At the end away from the motor, a ball screw needs a bearing that lets it grow with heat. The same part stops the nut in an overrun. Heights are from the module's back, widths from its centreline, depths from the face towards the nut.

- The body has two decks, 26.5 high out to ±47, with a 45 mm wide channel between them whose floor is 8 high. The channel's top edges have 4 mm bevels at 45°; below 17 high its sides slope in to a floor 22 mm wide.
- Deck holes: M5 threads at ±37.5, depth 7.5; 5 mm pin holes at ±31, depth 10.5.
- Screw axis: 35 high. Bearing: 26 x 8 mm, at depth 5 to 13, free to slide lengthwise.
- A polyurethane ring, 28 mm outside and 18 mm inside, is glued to the face round the 16 mm screw.
- The shorter of the two bodies ends at depth 16. A cover passes 61 mm or more above the back.
- Overrun against the ring: at most an estimated 6 kN.
- 400 a year, indoors.

The bearing reaches down to 22 mm, below the decks at 26.5 mm. The seat therefore has a keel that hangs into the channel, with 0.5 mm of room at each side and 1 mm below. Feet on both decks carry it.

This keeps the tipping low: 6 kN acts only 8.5 mm above the feet. Each M5 screw holds 6,000 × 8.5 / 7.5 / 2 = 3.4 kN, well below its 5.5 kN of tightening force. Two screws are enough, and two pressed dowels take the thrust.

The part is milled from 6061-T6, 15 mm thick, which fits inside the body's end. Bore and feet are cut in one set-up.

The 26 mm bore is 11 mm deep and leaves the bearing 1 mm to slide. A 2 mm web remains between it and the ring's 2 mm recess. The 20 mm way through the web clears the screw.

CAD program (FreeCAD, mm):

```python
"""Support seat."""

import FreeCAD as App
import Part
from FreeCAD import Vector

PY = Vector(0, 1, 0)
PZ = Vector(0, 0, 1)
NY = Vector(0, -1, 0)
NZ = Vector(0, 0, -1)
SIDES = (-1, 1)
CLEARANCE = {2: 2.4, 4: 4.5, 5: 5.5, 6: 6.6, 8: 9}
HEAD_BORE = {2: 4.4, 4: 8, 5: 10, 6: 11, 8: 14}
DOWEL_D = 5
DOWEL_DEPTH = 6.5
DOWEL_PRESS = DOWEL_D - 0.02
LEAD_IN = 0.5
SCREW_WAY_D = 20
TAIL_BEARING_D = 26
SUPPORT_SEAT_T = 15
SUPPORT_DOWEL_Z = 10.5  # far back, so that a blow on the buffer bears on thick metal
CAP_W = 40
SPIGOT_PLAY = 0.1
KEEL_PLAY = 0.5
TAIL_BEARING_AT = 5
TAIL_FLOAT = 1
RING_D = 28
RING_SUNK = 2
LAND_DEPTH = 0.5
CORNER_R = 4.5
AXIS = 35
FLOOR, DECK, CHANNEL = 8, 27, 22.5
SEAT_W, SEAT_SHOULDER, SEAT_TOP = 90, 49, 56
SEAT_DOWEL_X = 31
RAIL_X = 37.5
LAND = DECK - LAND_DEPTH


def whole(half):
    """An outline from its right half."""
    return [*half, *[(-x, *rest) for x, *rest in reversed(half)]]


SEAT = whole([
    (10.5, FLOOR + 1), (CHANNEL - KEEL_PLAY, 18), (CHANNEL - KEEL_PLAY, LAND, CORNER_R), (SEAT_W / 2, LAND),
    (SEAT_W / 2, SEAT_SHOULDER), (27, SEAT_SHOULDER, CORNER_R), (CAP_W / 2, SEAT_TOP)])


def hole(point, out, d, depth):
    """A hole's point is its mouth, out is the way that face looks."""
    return Part.makeCylinder(d / 2, depth, point, -out)


def lead_in(point, out, d):
    return Part.makeCone(d / 2 + LEAD_IN, d / 2, LEAD_IN, point, -out)


def counterbored(points, out, size, depth):
    """Through holes that sink a cap screw's head."""
    tools = []
    for p in points:
        tools += [hole(p, out, CLEARANCE[size], depth), hole(p, out, HEAD_BORE[size], size + 0.5)]
    return tools


def pressed_dowels(points, out):
    """A reamer needs drilled room below it."""
    tools = []
    for p in points:
        tools += [hole(p, out, DOWEL_D - 0.2, DOWEL_DEPTH + 1),
                  hole(p, out, DOWEL_PRESS, DOWEL_DEPTH),
                  lead_in(p, out, DOWEL_PRESS)]
    return tools


def pairs(x, y, z):
    return [Vector(side * x, y, z) for side in SIDES]


def tail_housing(axis, thickness):
    """The bearing slides in its bore; a web in front of it backs the buffer ring."""
    front, back = Vector(0, axis, 0), Vector(0, axis, thickness)
    return [hole(back, PZ, SCREW_WAY_D, thickness),  # screw way
            hole(back, PZ, TAIL_BEARING_D, thickness - TAIL_BEARING_AT + TAIL_FLOAT),  # bearing seat
            lead_in(back, PZ, TAIL_BEARING_D),
            hole(front, NZ, RING_D + SPIGOT_PLAY, RING_SUNK)]  # ring seat


SUPPORT_SEAT_HOLES = [
    *tail_housing(AXIS, SUPPORT_SEAT_T),
    *counterbored(pairs(RAIL_X, SEAT_SHOULDER, SUPPORT_SEAT_T / 2), PY, 5, SEAT_SHOULDER - LAND),
    *pressed_dowels(pairs(SEAT_DOWEL_X, LAND, SUPPORT_DOWEL_Z), NY)]


def plate(outline, thickness):
    """The plate of an outline, with its corners rounded."""
    points = [Vector(p[0], p[1], 0) for p in outline]
    body = Part.Face(Part.makePolygon(points + points[:1])).extrude(Vector(0, 0, thickness))
    corners = [Vector(p[0], p[1], thickness / 2) for p in outline if len(p) > 2]
    edges = [e for e in body.Edges if any(e.CenterOfMass.distanceToPoint(c) < 0.001 for c in corners)]
    return body.makeFillet(CORNER_R, edges)


part = plate(SEAT, SUPPORT_SEAT_T)
for tool in SUPPORT_SEAT_HOLES:
    part = part.cut(tool)

result = part.removeSplitter()
Part.show(result)
```
